- **Job:** with one bolt, hold a pinion on the end of a compressor rotor's journal.
- **Pinion:** its end face is the datum. The 30 mm bore opens to 32 mm at this face. An 8 mm wide keyway reaches 18.3 mm from the axis and is open at the end. The face is flat out to a radius of 31 mm.
- **Journal:** ends 0.5 mm below the datum, with an M10 thread 18 mm deep.
- **Bolt:** M10 × 20, 16 mm across flats; at least 12 mm of its thread must engage.
- **Load:** the bolt's clamp force. The helical teeth push the pinion the other way, toward the rotor.
- **Room:** a housing wall is 23 mm from the datum.
- **Surroundings:** hot oil, 5000 rpm.
- **Number:** 800 a year.

Because the journal ends 0.5 mm short, a plain flat disc presses on the pinion and not on the shaft. I turn it from mild steel bar and zinc plate it.

The outside diameter is 40 mm. It has to bridge the 32 mm mouth of the bore, and its flat face reaches 1.2 mm past the keyway, so the key cannot work its way out. The ring of contact is about 370 mm². The clamp force is the load that counts: the disc would dish at about 2π × 235 × 5² / 4 × 14.5 / 10.8 = 12 kN, and an M10 bolt of class 8.8 pulls over 25 kN at full torque. So the bolt is tightened to only 15 N·m, which gives about 15 / (0.2 × 0.010) = 7500 N, and is set with thread locker. That is enough, because the key carries the torque and the teeth push the pinion toward the rotor.

A thickness of 5 mm leaves 20 − 5 − 0.5 = 14.5 mm of thread in the journal. With the bolt's head on top, everything ends 11.4 mm from the pinion, well clear of the wall. The bore is 11 mm, and the edges are chamfered by 0.5 mm.

The part in FreeCAD (millimetres):

```python
"""Pinion washer."""

import FreeCAD as App
import Part
from FreeCAD import Vector

outside = 40
inside = 11
length = 5
edge = 0.5

piece = Part.makeCylinder(outside / 2, length).cut(Part.makeCylinder(inside / 2, length))
rims = [e for e in piece.Edges if isinstance(e.Curve, Part.Circle)]
piece = piece.makeChamfer(edge, rims)

result = piece
Part.show(result)
```
